A short toothed belt in a robot's hand needs a wheel to take up its slack without bending it backward.

Given:
- Belt HTD 5M, 240 mm long, 9 mm wide; its middle runs 6.75 mm from the hand's face.
- Two pulleys on 69.5 mm centres, 20 teeth each, 30.7 mm over the teeth, with 35 mm flanges.
- The idler sits inside the belt, midway, 5.9 mm off the line of centres, and can be shifted by 2 mm.
- It turns on a ball bearing 10 × 19 × 7, centred under the belt. The bearing's stud has a 16 mm head that starts 0.5 mm beyond the bearing, on the side away from the hand.
- A cover closes the space 15.6 mm from the hand's face.
- Belt pull up to 100 N a strand, about 4,600 rpm, dry.

300 a year.

Inside the belt the idler meets the toothed side, so it has to be toothed. Three equal wheels at these centres need 69.5 + 2 × 35.25 + 100 = 240 mm of belt, which settles 20 teeth.

It has no flanges. Its centre is 35.25 mm from each pulley's, so 35 mm flanges on both would pass with only 0.25 mm before any adjustment. The neighbours' flanges guide the belt, and the idler is 10.5 mm wide to give the 9 mm belt room to wander.

The belt turns by about 10° each side of it, so two strands of 100 N press it with only 34 N. Aluminium is ample: bar, turned, with milled teeth.

The 19 mm bearing seat is bored 8.75 mm deep from the cover's side, so the stud's head can enter it. A 1.75 mm lip with a 17 mm hole stops the bearing. Between seat and tooth gaps 3.7 mm of wall remains.

The part in FreeCAD (millimetres):

```python
"""Idler pulley."""

import math
import FreeCAD as App
import Part
from FreeCAD import Vector


def sin(a):
    return math.sin(math.radians(a))


def cos(a):
    return math.cos(math.radians(a))


def tan(a):
    return math.tan(math.radians(a))


SNUG = 0.012  # off the bearing's diameter, for a light press fit in its seat
STOCK = 2.5  # the boring cut starts 1 mm more than this above the face
BEARING_63800 = (10, 19, 7)
CHEEK_OUT = -58
BELT_PITCH = 5
PULLEY_TEETH = 20
PULLEY = PULLEY_TEETH * BELT_PITCH / math.pi - 1.14
PULLEY_BOSS = 2
PULLEY_WIDE = 9.5
GROOVE_R, GROOVE_DEEP, GROOVE_TIP, GROOVE_FLANK = 1.56, 2.16, 0.48, 7  # the HTD 5M gap: floor radius, depth, tip radius, flank angle
IDLER_WIDE = 10.5
IDLER_LIP = 17
HOUSING_END = CHEEK_OUT + 1
PULLEY_END = HOUSING_END - PULLEY_BOSS - 1 - PULLEY_WIDE
BELT_MIDDLE = CHEEK_OUT - PULLEY_END - PULLEY_WIDE / 2  # from the hand's face, which is at z = 0; z points to the cover


def tooth_gap():
    """The arcs of the gap on the x axis, each as (start, middle, end): tip, floor, tip."""
    floor, half, land = PULLEY / 2 - GROOVE_DEEP, GROOVE_R * tan(45 - GROOVE_FLANK / 2), 180 / PULLEY_TEETH
    rise = (PULLEY / 2 - floor * cos(land) - half * sin(land)) / (cos(land) + tan(GROOVE_FLANK) * sin(land))
    corner = (floor + rise, -half - rise * tan(GROOVE_FLANK))

    # the tip arc is tangent to the land and to the flank
    run = GROOVE_TIP * tan((90 + land - GROOVE_FLANK) / 2)
    start = (corner[0] - run * sin(land), corner[1] - run * cos(land))
    end = (corner[0] - run * cos(GROOVE_FLANK), corner[1] + run * sin(GROOVE_FLANK))
    centre = (start[0] - GROOVE_TIP * cos(land), start[1] + GROOVE_TIP * sin(land))
    middle_angle = (90 - GROOVE_FLANK - land) / 2
    middle = (centre[0] + GROOVE_TIP * cos(middle_angle), centre[1] + GROOVE_TIP * sin(middle_angle))

    # the floor is a single arc between the flanks
    x, y = floor + GROOVE_R * (1 - sin(GROOVE_FLANK)), GROOVE_R * cos(GROOVE_FLANK)
    return [
        (start, middle, end),
        ((x, -y), (floor, 0), (x, y)),
        tuple((p[0], -p[1]) for p in (end, middle, start)),
    ]


def toothed_outline(z):
    arcs = [
        [Vector(x * cos(a) - y * sin(a), x * sin(a) + y * cos(a), z) for x, y in arc]
        for a in range(0, 360, 360 // PULLEY_TEETH)
        for arc in tooth_gap()
    ]
    edges = []
    for arc, after in zip(arcs, arcs[1:] + arcs[:1]):
        edges.append(Part.Arc(*arc).toShape())
        edges.append(Part.LineSegment(arc[2], after[0]).toShape())
    return Part.Wire(edges)


IDLER_UP, IDLER_LOW, IDLER_HIGH = BELT_MIDDLE - BEARING_63800[2] / 2, BELT_MIDDLE - IDLER_WIDE / 2, BELT_MIDDLE + IDLER_WIDE / 2
SEAT_R = (BEARING_63800[1] - SNUG) / 2
SEAT_LEAD = 0.3  # lead-in chamfer of the fit

# 20 teeth, HTD 5M
pulley = Part.Face(toothed_outline(IDLER_LOW)).extrude(Vector(0, 0, IDLER_HIGH - IDLER_LOW))

# bearing seat and lip
profile = [
    (0, IDLER_HIGH + STOCK + 1),
    (SEAT_R + SEAT_LEAD, IDLER_HIGH + STOCK + 1),
    (SEAT_R + SEAT_LEAD, IDLER_HIGH),
    (SEAT_R, IDLER_HIGH - SEAT_LEAD),
    (SEAT_R, IDLER_UP),
    (IDLER_LIP / 2, IDLER_UP),
    (IDLER_LIP / 2, IDLER_LOW),
    (0, IDLER_LOW),
]
points = [Vector(r, 0, z) for r, z in profile]
bore = Part.Face(Part.makePolygon(points + points[:1])).revolve(Vector(0, 0, 0), Vector(0, 0, 1), 360)

result = pulley.cut(bore)
Part.show(result)
```
